This upright bar guides the slider of a 500 mm height gauge and carries its measuring scale. Heights are from the bar's foot, sideways sizes from its middle line.

- Slider and carriage run on a section 33 mm wide and 10 mm thick, bearing on both edges all day.
- The lowest 48 mm stand in a slot of the iron base. An M6 screw enters from the front at 30 mm; its head's seat is 11 mm across.
- A scale 16.8 mm wide runs from 48 to 768 mm. With its films and glue it is 1.05 mm thick, and it must lie flush with the front.
- An end cap sits at 768 mm, held by two M3 screws that enter 6.5 mm, 9 mm either side of the middle.
- 20 N presses down 141 mm to one side, with the slider up to 630 mm above the base. The loaded point may drop 0.05 mm.
- Oily hands and dust; 2,000 a year.

The bar is a wearing guide, so I take 420 stainless: flat bar milled, induction hardened and ground. The ends stay soft for the threads.

The 33 mm width stands upright against the load. 20 N at 141 mm makes 2,820 N·mm, so the slope at 630 mm is 2,820 x 630 / (200,000 x 29,900) = 0.0003, and the point drops 0.04 mm. That is inside the limit.

The scale's groove is 17 mm wide and 1.05 mm deep, and runs out at the top. It starts at 38 mm, above the screw head's seat, which ends at 35.5 mm, so the bar keeps its full face where the screw clamps it. The groove's lower corners have a 6 mm radius, left by the cutter. They end at 44 mm, so the square-ended scale clears them.

The M6 thread goes right through and uses all 10 mm. The M3 holes are threaded 8 mm deep in 10 mm drillings. Chamfers of 0.5 mm take the sharp corners off the long edges.

The model, in build123d:

```python
"""Beam."""

from build123d import *

BOLT_Z = 40
BEAM_W, BEAM_T, BEAM_Z, BEAM_L, BEAM_EDGE = 33, 10, 10, 768, 0.5
GROOVE_W = 17
FILM_T = 0.1
FOIL_T = 0.05
GROOVE_Z, GROOVE_R = 48, 6  # the groove ends above the bolt's seat
GLUE_BED = 0.1  # the scale is pressed into it until it lies flush
STRIP_T = 0.8
GROOVE_DEPTH = GLUE_BED + STRIP_T + FILM_T + FOIL_T
CAP_SCREWS = [(-9, 0), (9, 0)]

with BuildPart() as beam:
    with BuildSketch() as section:
        Rectangle(BEAM_W, BEAM_T)
        chamfer(section.vertices(), BEAM_EDGE)
    extrude(amount=BEAM_L)
    with BuildSketch(Plane.XZ.offset(BEAM_T / 2)), Locations((0, GROOVE_Z - BEAM_Z)):
        RectangleRounded(GROOVE_W, BEAM_L, GROOVE_R, align=(Align.CENTER, Align.MIN))
    extrude(amount=-GROOVE_DEPTH, mode=Mode.SUBTRACT)
    with Locations(Plane.XZ * Pos(0, BOLT_Z - BEAM_Z)):
        Hole(6 / 2)
    with Locations(Plane.XY.offset(BEAM_L)), Locations(*CAP_SCREWS):
        Hole(3 / 2, 8)
        Hole(2.5 / 2, 10)

result = beam.part
```
